We need 6,000 of these a year, two for each switch. The part joins a push rod's M10 x 1.5 stud to a fork made of two pressed sheet halves, and it alone must hold those halves together at the stud's end.

Sizes are from the fork's rear end and the stud's axis. The sheets are 3 mm thick with 11 mm between their inner faces. The space inside is 21 mm high, with 2.5 mm radii in its corners. Each sheet has a window centred on the axis, 9.8 mm high, from 5 to 15.3 mm along.

A locknut on the stud tightens against the fork's rear end. At the rod's longest setting the stud's tip reaches only 15 mm into the fork. The rod pushes and pulls with up to 2.7 kN. It works indoors, from -60 to +40 °C.

Thread, body and both tenons fit in one flat outline, so the nut is laser cut from 10 mm plate, then drilled and tapped. Two per switch do not pay for a press tool.

The 10 mm thickness gives a thread one diameter long. It ends where the stud ends at the longest setting, so all but the last millimetre, at the stud's chamfer, still holds.

The body is 11 x 20 mm, with corners rounded to suit the fork's bends. Beside an M10 thread it would leave only 0.5 mm of steel, but the tenons stand exactly there and make it 4.5 mm.

Each tenon is 9.5 mm high and projects 1 mm outside the fork. A chisel turns 0.7 mm lips from its upper and lower edges over the sheet, which locks the halves together. When the rod pulls, the windows' edges press on the tenons with 2,700 / (2 × 3 × 9.5) = 47 MPa. The locknut's preload bears on the same edges. At 15 N·m it is about 15,000 / (0.2 × 10) = 7,500 N, which adds 7,500 / (2 × 3 × 9.5) = 132 MPa and makes 179 MPa at most. Mild steel yields at 235 MPa, so it carries that, and it is soft enough to stake. The locknut must be tightened to 15 N·m and no more.

The model, in build123d:

```python
"""Fork nut. With the stud screwed in, a chisel turns a lip over the fork from each tenon's upper and lower edge.

z runs along the stud's axis into the fork, from the nut's rear face, which lies 5 mm inside the fork's rear end; y is up.
"""

from build123d import *

SIDES = (-1, 1)
STAKE_W = 3
STAKE_H = 0.7
FORK_W = 17
FORK_T = 3
FORK_BEND = 2.5
FORK_NUT_T = 10
FORK_NUT_H = 20
FORK_TENON = 9.5
FORK_HEAD = 1
FORK_STAKE = 4
STUD_D = 10


def both_sides(half):
    """An outline that is symmetric about the y axis, from its right half."""
    return half + [(-x, y, r) for x, y, r in reversed(half)]


def both_ends(half):
    """An outline that is symmetric about the x axis, from its upper half."""
    return half + [(x, -y, r) for x, y, r in reversed(half)]


FORK_NUT = both_sides(both_ends([(FORK_W / 2 - FORK_T, FORK_NUT_H / 2, FORK_BEND), (FORK_W / 2 - FORK_T, FORK_TENON / 2, 0),
                                 (FORK_W / 2 + FORK_HEAD, FORK_TENON / 2, 0)]))


def outline(corners, holes=()):
    with BuildSketch() as sketch:
        Polygon(*[(x, y) for x, y, _ in corners], align=None)
        for x, y, radius in corners:
            if radius:
                fillet(sketch.vertices().sort_by_distance((x, y, 0))[0], radius)
        for x, y, d in holes:
            with Locations((x, y)):
                Circle(d / 2, mode=Mode.SUBTRACT)
    return sketch.sketch


def flat(corners, holes, thickness):
    with BuildPart() as piece:
        extrude(outline(corners, holes), thickness, dir=(0, 0, 1))
    return piece.part


def fork_nut_blank():
    return flat(FORK_NUT, [(0, 0, STUD_D)], FORK_NUT_T)


with BuildPart() as nut:
    add(fork_nut_blank())
    with Locations([(s * (FORK_W + FORK_HEAD) / 2, 0, FORK_NUT_T / 2) for s in SIDES]):
        Box(FORK_HEAD, FORK_TENON + 2 * STAKE_H, FORK_STAKE)
        with GridLocations(0, FORK_TENON - STAKE_W, 1, 2):
            Box(FORK_HEAD, STAKE_H, FORK_STAKE, mode=Mode.SUBTRACT)

result = nut.part
```
